Eight belt idlers per robot, 1600 a year, need an adjustable seat. Each idler is two ball bearings side by side, together 15 mm bore, 32 outside and 16 wide. The belt presses on it with about 400 N at peak.

Datum: the arm's floor, with one M5 thread, 9 mm deep, at each idler. The belt runs from 2 to 15 mm above the floor, and the lid leaves 25 mm of height. A fitter must be able to shift the idler's centre by at least 2 mm either way with the belt on, from above, and then lock it there. Only the inner rings may be clamped or touched; the outer ones turn. The inside is dry, and must shed no particles.

An eccentric needs no slide: a 15.01 mm barrel, pressed into the bearings, with its screw hole 2.5 mm off centre. Turned about the screw, it shifts the idler by up to 2.5 mm either way. A 3 mm hole beside the screw's head takes a pin spanner.

A collar 19 mm wide and 0.5 high holds the bearings off the floor, so they cover the belt from 0.5 to 16.5 mm. The screw's head, 8.5 mm across, lies wholly on the barrel's end, 0.7 above them, so it clamps the eccentric and not the rings. With the head on, it is 22 mm high.

The belt tries to turn it with 400 N × 2.5 mm = 1 N m. An M5 at about 5 kN holds some 4.5 by friction on the floor (5 kN × 0.15 × 6 mm). Under its head that is 138 MPa, which 7075-T6 bears easily. At 1600 a year it is bar work on a lathe, with the holes drilled in a jig.

The part in FreeCAD (millimetres):

```python
"""Idler eccentric, about the bearings' axis; the arm's floor lies at z = 9."""

import FreeCAD as App
import Part
from FreeCAD import Vector

ROOT_FLOOR = 9
IDLER_Z = 9.5
IDLER_BORE = 15
IDLER_W = 16
THROW = 2.5


def bevelled(section):
    """A half section (r, z), with its corners (r, z, chamfer) cut off."""
    points = []
    for before, (r, z, *cut), after in zip([section[-1], *section], section, [*section[1:], section[0]]):
        corner = Vector(r, 0, z)
        if cut:
            for p in (before, after):
                points.append(corner + (Vector(p[0], 0, p[1]) - corner).normalize() * cut[0])
        else:
            points.append(corner)
    return points


def turned(section):
    points = bevelled(section)
    face = Part.Face(Part.makePolygon(points + points[:1]))
    return face.revolve(Vector(0, 0, 0), Vector(0, 0, 1), 360)


def drilled(shape, place, d, depth):
    return shape.cut(Part.makeCylinder(d / 2, depth, place, Vector(0, 0, -1)))


ECCENTRIC_TOP, ECCENTRIC_PIN = IDLER_Z + IDLER_W + 0.7, (4.8, 0)
ECCENTRIC = [(0, ROOT_FLOOR), (9.5, ROOT_FLOOR), (9.5, IDLER_Z, 0.3), (IDLER_BORE / 2 + 0.005, IDLER_Z), (IDLER_BORE / 2 + 0.005, ECCENTRIC_TOP, 0.5), (0, ECCENTRIC_TOP)]

eccentric = turned(ECCENTRIC)
eccentric = drilled(eccentric, Vector(-THROW, 0, ECCENTRIC_TOP), 5.1, ECCENTRIC_TOP - ROOT_FLOOR)
eccentric = drilled(eccentric, Vector(*ECCENTRIC_PIN, ECCENTRIC_TOP), 3, 5)

result = eccentric
Part.show(result)
```
